- Carries a walking robot's controller board behind its body and guides the servo leads.
- Datum: midway between two M3 screws, 18 mm apart, in the body's rear wall. The plate's front lies on that wall.
- Board: four M3 posts on the plate's rear, 35 mm to each side, 25.65 mm above and 73.35 mm below the datum. Their screws are countersunk, 90 degrees, with small 4 mm heads. The board is 80 x 108 mm.
- The thighs swing close in front of the lower half, so nothing may stand out there.
- Six flat leads come up the middle and turn out to both sides toward the board. They are tied 58 mm below the datum, in a bundle about 9 x 5 mm.
- It sits high and far back, where weight upsets the balance.
- The robot falls on its back now and then. 200 a year.

Weight and stiffness both count here, so this is aluminium 5052, 2 mm thick: about 25 g. The same outline in 1 mm steel would weigh 37 g and be only a third as stiff.

The outline is an I. Two bars, 80 mm wide, reach the four posts. Between them a 30 mm stem leaves both sides open, so the leads can pass round it to the board. The price is that a hard fall on the back bends the stem first.

The post holes are countersunk from the front, so the screws lie flush where the thighs pass. A 4 mm hole beside the stem's middle takes the cable tie. The two body screws go through plain 3.2 mm holes. There is also a 6 mm hole in the top bar to hang the robot by.

The plate is flat, so laser cutting and countersinking finish its shape. The bars' corners are chamfered by 4 mm, and the stem's inner corners rounded by 2 mm. Then it is painted.

The model, in CadQuery:

```python
"""Back plate. The origin is the middle of the outline, 23.85 mm below the brief's datum. y points up; the rear is on z = 0 and the front on z = 2.
The sizes of servo and leg serve only to find the height of the body screws."""

import cadquery as cq

T = 1  # stainless sheet of body and legs, not of this plate
M3_CLEAR = 3.2
COUNTERSINK = 4.3
PATTERN = 16.5  # hole circle of the leg's brackets
HALF = PATTERN / 2
CASE_L = 40.4
AXIS_END = 10.1  # servo's output shaft from the end of its case
OFFSET = CASE_L / 2 - AXIS_END  # output shaft from the case's middle
FORK_H = 36
SERVO_LIFT = 16.5  # servo's axis to the outer face of its own bracket
ANGLE_UP = 22  # underside of the shin's bracket to the middle of its upper holes
ANKLE_Z = T + SERVO_LIFT
KNEE_Z = ANKLE_Z + FORK_H + ANGLE_UP + HALF + OFFSET
HIP_Z = KNEE_Z + 2 * FORK_H
DECK_Z = HIP_Z + SERVO_LIFT
BACK_SCREW_X, BACK_SCREW_UP = 9, 20
BACK_W, BACK_H, BACK_T, BACK_Z, BACK_CHAMFER = 80, 108, 2, 178.5, 4
STEM_W, TOP_BAR, BOTTOM_BAR, STEM_R = 30, 14, 17, 2
CORNER_HOLES = [(x, y) for x in (-35, 35) for y in (-49.5, 49.5)]  # countersunk for the posts' screws
HANG_HOLE, HANG_AT = 6, (0, 49)
TIE_HOLE, TIE_AT = 4, (4, -34.5)
BACK_SCREWS = [(s * BACK_SCREW_X, DECK_Z + BACK_SCREW_UP - BACK_Z) for s in (-1, 1)]


def bar(low, high):
    """A bar of the plate's full width between two y, with chamfered corners."""
    return (
        cq.Workplane("XY")
        .center(0, (low + high) / 2)
        .rect(BACK_W, high - low)
        .extrude(BACK_T)
        .edges("|Z")
        .chamfer(BACK_CHAMFER)
    )


def back_blank():
    """An I: two bars that carry the controller's posts, and a stem that the leads pass."""
    return (
        cq.Workplane("XY")
        .rect(STEM_W, BACK_H)
        .extrude(BACK_T)
        .union(bar(-BACK_H / 2, BOTTOM_BAR - BACK_H / 2))
        .union(bar(BACK_H / 2 - TOP_BAR, BACK_H / 2))
        .edges("|Z")
        .filter(lambda e: abs(e.Center().x) < STEM_W and abs(e.Center().y) < BACK_H / 2 - 1)
        .fillet(STEM_R)
    )


result = (
    back_blank()
    .faces(">Z")
    .workplane(origin=(0, 0, BACK_T))
    .pushPoints([HANG_AT])
    .hole(HANG_HOLE)
    .pushPoints([TIE_AT])
    .hole(TIE_HOLE)
    .pushPoints(BACK_SCREWS)
    .hole(M3_CLEAR)
    .pushPoints(CORNER_HOLES)
    .cskHole(M3_CLEAR, COUNTERSINK, 90)
)
```
